This part joins a robot's roll drive to its forearm beam and houses a motor. Datum: roll axis and drive face. The drive has a 97 mm pilot and twelve M5 threads on a 72 mm circle; a 45 mm cable tube is fixed on the axis. The beam lies on a flat 54 mm right of the axis, with M6 screws (ahead, up) at 27: −50, 0, 50; 73: −64; 132: −50, −17, 10, 68, and 6 mm dowels at (51, −50) and (132, 29). Two more M6 enter the front, 140 ahead, 12 right, at heights −63 and 68. A 60 mm square motor enters through the flat at (78, 46), reaching 46 mm past the axis with its plug. A cable guide with 84 mm spigot and four M4 on a 93 mm circle closes the front. Peaks: 400 N m bending, 216 N m twist. Yearly 300.

A hollow box with a motor inside and faces on three sides is a job for a cored sand casting, here in A356 to keep the arm light. The three joint faces, the bores and the motor's window are milled.

The rear floor is 18 mm thick at the drive and spot-faced to 12 under the screws. Twelve M5 screws at about 10 kN each hold 12 × 10 000 × 0.15 × 0.036 = 650 N m by friction, three times the twist.

The front opening takes the guide's 84 mm spigot and is also the way in for the tool. The screws' 10 mm washers reach a radius of 41 mm, so all twelve can be driven straight from the front before the guide goes on.

The walls are about 7 to 11 mm. The section is about 178 mm high at the rear, rounded on the side away from the beam, and tapers forward.

CAD program (build123d, mm):

```python
"""Forearm root.

x runs ahead along the roll axis, y to the left, z up. The drive face is at x = 195, so take 195 off x for the brief's distances ahead.
"""

import functools
import math
from collections import namedtuple
from build123d import *

Holes = namedtuple("Holes", "way at points d depth kind seat drilled pitch tip", defaults=("through", None, None, None, None))  # kind: through, drill, tap, tap through, ream; seat: counterbore (d, depth); drilled: a deeper pilot hole
Slanted = namedtuple("Slanted", "place holes")  # holes that are given in a frame of their own
Bore = namedtuple("Bore", "way at centre steps fits", defaults=((0,),))  # steps: (d, depth), widest first; fits: the steps that are H7; the mouth has a lead-in
Flat = namedtuple("Flat", "way at outline high")  # a machined face or pocket floor, cleared so high
Gland = namedtuple("Gland", "way at centre bore")  # a groove in a face, for an O-ring of that bore
Wave = namedtuple("Wave", "flange_d flange_t body_d depth out_d out_z in_d in_z shaft bore m holes out_m out_holes in_m in_holes")


def ring(count, pcd, start=0.0, centre=(0, 0)):
    return [polar(pcd / 2, start + 360 * k / count, centre) for k in range(count)]


def polar(radius, angle, centre=(0, 0)):
    return centre[0] + radius * math.cos(math.radians(angle)), centre[1] + radius * math.sin(math.radians(angle))


def oblong(u0, u1, v0, v1, radius):
    return [(u0 + radius, v0 + radius, radius), (u1 - radius, v0 + radius, radius), (u1 - radius, v1 - radius, radius), (u0 + radius, v1 - radius, radius)]


def shifted(points, centre):
    return [(p[0] + centre[0], p[1] + centre[1], *p[2:]) for p in points]


def notch(way, mouth, depth, radius, angle, centre=(0, 0), length=12):
    """A zero mark: a slot from that radius outward. The two at a joint line up at its zero."""
    return Flat(way, mouth - depth * (1 if way[0] == "+" else -1), [(*polar(radius + NOTCH_W / 2 + out, angle, centre), NOTCH_W / 2) for out in (0, length)], depth + 2)


FOREARM_L = 640
J5 = (FOREARM_L, 0)
STOCK = 3  # on cast faces that are machined
LEAD_IN = 0.8
DOWEL_PRESS = 0.02  # off the hole that keeps the pin
PITCH = {3: 0.5, 4: 0.7, 5: 0.8, 6: 1.0, 8: 1.25, 10: 1.5, 12: 1.75, 16: 2.0}
TAP_DRILL = {3: 2.5, 4: 3.3, 5: 4.2, 6: 5.0, 8: 6.8, 10: 8.5, 12: 10.2, 16: 14.0}
CLEAR = {3: 3.4, 4: 4.5, 5: 5.5, 6: 6.6, 8: 9.0, 10: 11.0, 16: 18.0}
WASHER = {4: (4.3, 9, 0.8), 5: (5.3, 10, 1), 6: (6.4, 12, 1.6), 8: (8.4, 16, 1.6), 10: (10.5, 20, 2), 16: (17, 30, 3)}  # ISO 7089
DRILL_POINT = 140
CORD, GLAND_W, GLAND_DEPTH = 2, 2.7, 1.5  # face O-rings are squeezed 25%
NOTCH_W = 6
J4_REDUCER = Wave(147, 11, 115, 32.5, 97, 25, 64, 39.5, 56, 48, 5, ring(12, 132), 5, ring(12, 72), 3, ring(6, 56))
BELT_PITCH = 5
MOTOR_PULLEY_TEETH = 24
J4_SEAT = 170
J4_TUBE_D = 45
ROOT_REAR, ROOT_FRONT, ROOT_SIDE, ROOT_FLOOR = 191, 335, -54, 213
J4_OUT = J4_SEAT + J4_REDUCER.out_z
ROOT_SECTIONS = [[(-52, -81, 8), (18, -33, 56), (30, 45, 44), (-52, 81, 8)], [(-48, -68, 8), (4, -22, 52), (19, 50, 35), (-48, 77, 8)]]  # rear, front
ROOT_ROOM = [[(-35, -71, 8), (16, -31, 48), (28, 45, 36), (-35, 73, 8)], [(-35, -61, 8), (5, -22, 45), (20, 50, 28), (-35, 70, 8)]]
GUIDE_SPIGOT = 84
GUIDE_SCREWS = [polar(46.5, angle) for angle in (35, 110, -110, -35)]
J5_BELT_TEETH = 172
J5_MOTOR_ANGLE = 172.9
J5_MOTOR_AT = polar((J5_BELT_TEETH - MOTOR_PULLEY_TEETH) * BELT_PITCH / 2, J5_MOTOR_ANGLE, J5)
J5_WINDOW = shifted(oblong(-34, 34, -32, 32, 5), J5_MOTOR_AT)
BEAM_BOLTS = [(222, -50), (222, 0), (222, 50), (268, -64), *((327, z) for z in (-50, -17, 10, 68))]
BEAM_DOWELS, BEAM_DOWEL = [(246, -50), (327, 29)], (6, 16)
BEAM_LUG_SCREWS = [(-12, -63), (-12, 68)]
ROOT_REAR_FACE = Flat("-X", ROOT_REAR, oblong(-75, 90, -105, 105, 10), 8)
ROOT_FRONT_FACE = Flat("+X", ROOT_FRONT, oblong(-75, 90, -105, 105, 10), 8)
ROOT_SIDE_FACE = Flat("-Y", ROOT_SIDE, oblong(175, 350, -105, 105, 10), 12)
ROOT_PILOT = Bore("-X", ROOT_REAR, (0, 0), [(J4_REDUCER.out_d, J4_OUT - ROOT_REAR), (J4_REDUCER.shaft, 6), (J4_TUBE_D + 0.1, ROOT_FLOOR - ROOT_REAR + 2)])
ROOT_MOUTH = Bore("+X", ROOT_FRONT, (0, 0), [(GUIDE_SPIGOT, 12)], ())
ROOT_BOLTS = Holes("+X", ROOT_FLOOR, J4_REDUCER.out_holes, CLEAR[5], ROOT_FLOOR - J4_OUT, seat=(WASHER[5][1] + 1, 6))
ROOT_GUIDE_TAPS = Holes("+X", ROOT_FRONT, GUIDE_SCREWS, 4, 10, "tap through")
ROOT_WINDOW = Flat("-Y", ROOT_SIDE + 14, J5_WINDOW, 16)
ROOT_ZERO = notch("-X", ROOT_REAR, 10, 85, 90)
ROOT_BEAM_HOLES = [Holes("-Y", ROOT_SIDE, BEAM_BOLTS[:4], 6, 13, "tap through"), Holes("-Y", ROOT_SIDE, BEAM_DOWELS, BEAM_DOWEL[0] - DOWEL_PRESS, 8, "ream"), Holes("-Y", ROOT_SIDE, BEAM_BOLTS[4:], 6, 12, "tap")]
ROOT_LUG_TAPS = Holes("+X", ROOT_FRONT, BEAM_LUG_SCREWS, 6, 13, "tap")
WAY = {"+X": Vector(1, 0, 0), "-X": Vector(-1, 0, 0), "+Y": Vector(0, 1, 0), "-Y": Vector(0, -1, 0), "+Z": Vector(0, 0, 1), "-Z": Vector(0, 0, -1)}


def sign(way):
    return 1 if way[0] == "+" else -1


def point(way, at, uv):
    return Vector(*{"X": (at, *uv[:2]), "Y": (uv[0], at, uv[1]), "Z": (*uv[:2], at)}[way[-1]])


def seat(way, at=0.0, uv=(0, 0), turn=0.0):
    """The place of a piece whose z axis looks along way."""
    return Location(Plane(point(way, at, uv), x_dir=(0, 1, 0) if way[1] == "X" else (1, 0, 0), z_dir=WAY[way])) * Rot(0, 0, turn)


def arcs(outline, inset=0.0):
    """For each circle of an outline: where the band meets it, passes it and leaves it, its radius and the angle that it turns."""
    circles = [(u, v, r - inset) for u, v, r in outline]
    normals = [math.degrees(math.atan2(b[1] - a[1], b[0] - a[0]) - math.acos((a[2] - b[2]) / math.dist(a[:2], b[:2]))) for a, b in zip(circles, circles[1:] + circles[:1])]
    found = []
    for k, (u, v, r) in enumerate(circles):
        sweep = (normals[k] - normals[k - 1]) % 360 - (360 if outline[k][2] < 0 else 0)
        found.append((*(polar(r, normals[k - 1] + sweep * share, (u, v)) for share in (0, 0.5, 1)), r, sweep))
    return found


def band(way, at, outline, inset=0.0):
    """The face inside an outline."""
    if len(outline) == 1:
        return Face(Wire.make_circle(outline[0][2] - inset, Plane(seat(way, at, outline[0]))))
    corners = [[point(way, at, p) for p in corner[:3]] for corner in arcs(outline, inset)]
    edges = [edge for a, b in zip(corners, corners[1:] + corners[:1]) for edge in (Edge.make_three_point_arc(*a), Edge.make_line(a[2], b[0]))]
    face = Face(Wire(edges))
    return face if face.normal_at().dot(WAY[way]) > 0 else -face


def prism(way, start, end, outline, inset=0.0):
    return Solid.extrude(band(way, start, outline, inset), WAY[way] * sign(way) * (end - start))


def ruled(way, *sections):
    """A faceted body through (at, outline, inset) sections."""
    return Solid.make_loft([band(way, *section).outer_wire() for section in sections], ruled=True)


def chamfered(profile):
    points = []
    for k, corner in enumerate(profile):
        sides = (profile[k - 1], profile[(k + 1) % len(profile)]) if len(corner) > 2 else ()
        points += [tuple(c + (s - c) * corner[2] / math.dist(side[:2], corner[:2]) for c, s in zip(corner[:2], side)) for side in sides] or [corner]
    return points


def turned(profile):
    """The solid that a (radius, z, chamfer) section sweeps round z."""
    return Solid.revolve(Face(Wire.make_polygon([(r, 0, z) for r, z in chamfered(profile)])), 360, Axis.Z)


def hole_section(holes):
    """A hole from its mouth at z = 0 down. Blind ones are drilled deeper than they are tapped or reamed, and end in the drill's point."""
    r, mouth = holes.d / 2, [(holes.seat[0] / 2, 30), (holes.seat[0] / 2, -holes.seat[1]), (holes.d / 2, -holes.seat[1])] if holes.seat else [(holes.d / 2, 1)]
    if holes.kind.endswith("through"):
        return [(0, mouth[0][1]), *mouth, (r, -holes.depth - 1.5), (0, -holes.depth - 1.5)]
    core, deep = pilot_hole(holes)
    return list(dict.fromkeys([(0, mouth[0][1]), *mouth, (r, -holes.depth), (core / 2, -holes.depth), (core / 2, -deep), (0, -deep - core / 2 / math.tan(math.radians((holes.tip or DRILL_POINT) / 2)))]))


def pilot_hole(holes):
    """Diameter and depth of the drill."""
    if holes.kind.startswith("tap"):
        return holes.d - holes.pitch if holes.pitch else TAP_DRILL[holes.d], holes.drilled or holes.depth + 2 * PITCH[holes.d]
    return (round(holes.d - 0.2, 1), holes.drilled or holes.depth + 1) if holes.kind.startswith("ream") else (holes.d, holes.depth)


def bore_section(bore):
    tops, r = [LEAD_IN] + [depth for _, depth in bore.steps], bore.steps[0][0] / 2
    return [(0, STOCK + 3), (r + LEAD_IN, STOCK + 3), (r + LEAD_IN, 0), *(p for (d, depth), top in zip(bore.steps, tops) for p in ((d / 2, -top), (d / 2, -depth))), (0, -tops[-1])]


def machine(*features):
    """Cuts faces, grooves, bores and holes in the part that is being built."""
    for feature in features:
        if isinstance(feature, Flat):
            add(prism(feature.way, feature.at, feature.at + sign(feature.way) * feature.high, feature.outline), mode=Mode.SUBTRACT)
        elif isinstance(feature, Gland):
            inner, outer = ((feature.bore + CORD + side * GLAND_W) / 2 for side in (-1, 1))
            add(seat(feature.way, feature.at, feature.centre) * turned([(inner, -GLAND_DEPTH), (outer, -GLAND_DEPTH), (outer, 1), (inner, 1)]), mode=Mode.SUBTRACT)
        elif isinstance(feature, Bore):
            add(seat(feature.way, feature.at, feature.centre) * turned(bore_section(feature)), mode=Mode.SUBTRACT)
        else:
            place, holes = feature if isinstance(feature, Slanted) else (Location(), feature)
            with Locations(*(place * seat(holes.way, holes.at, p) for p in holes.points)):
                add(turned(hole_section(holes)), mode=Mode.SUBTRACT)


def cored(bore, print_l=0.0, steps=None):
    """What the core leaves of a bore: its steps less the stock, run out by print_l at the mouth."""
    steps = steps or bore.steps
    tops = [-STOCK - print_l] + [depth - STOCK for _, depth in steps[:-1]] + [steps[-1][1]]
    return seat(bore.way, bore.at, bore.centre) * turned([(0, -tops[0]), *(p for (d, _), a, b in zip(steps, tops, tops[1:]) for p in ((d / 2 - STOCK, -a), (d / 2 - STOCK, -b))), (0, -tops[-1])])


@functools.cache
def forearm_root_blank():
    return ruled("+X", (ROOT_REAR - STOCK, ROOT_SECTIONS[0], 0), (ROOT_FRONT - 2, ROOT_SECTIONS[1], 0), (ROOT_FRONT + STOCK, ROOT_SECTIONS[1], 1.5))


@functools.cache
def forearm_root_room(print_l=0.0):
    with BuildPart() as room:
        add(ruled("+X", (ROOT_FLOOR, ROOT_ROOM[0], 0), (ROOT_FRONT - 10, ROOT_ROOM[1], 0)))
        add(cored(ROOT_MOUTH, print_l))
        add(prism("+X", ROOT_REAR - STOCK - print_l, ROOT_FLOOR + 1, [(0, 0, J4_TUBE_D / 2 - STOCK)]))
    return room.part


with BuildPart() as root:
    add(forearm_root_blank())
    add(forearm_root_room(), mode=Mode.SUBTRACT)
    machine(ROOT_REAR_FACE, ROOT_FRONT_FACE, ROOT_SIDE_FACE, ROOT_PILOT, ROOT_MOUTH, ROOT_WINDOW, ROOT_ZERO, ROOT_BOLTS, ROOT_GUIDE_TAPS, ROOT_LUG_TAPS, *ROOT_BEAM_HOLES)

result = root.part
```
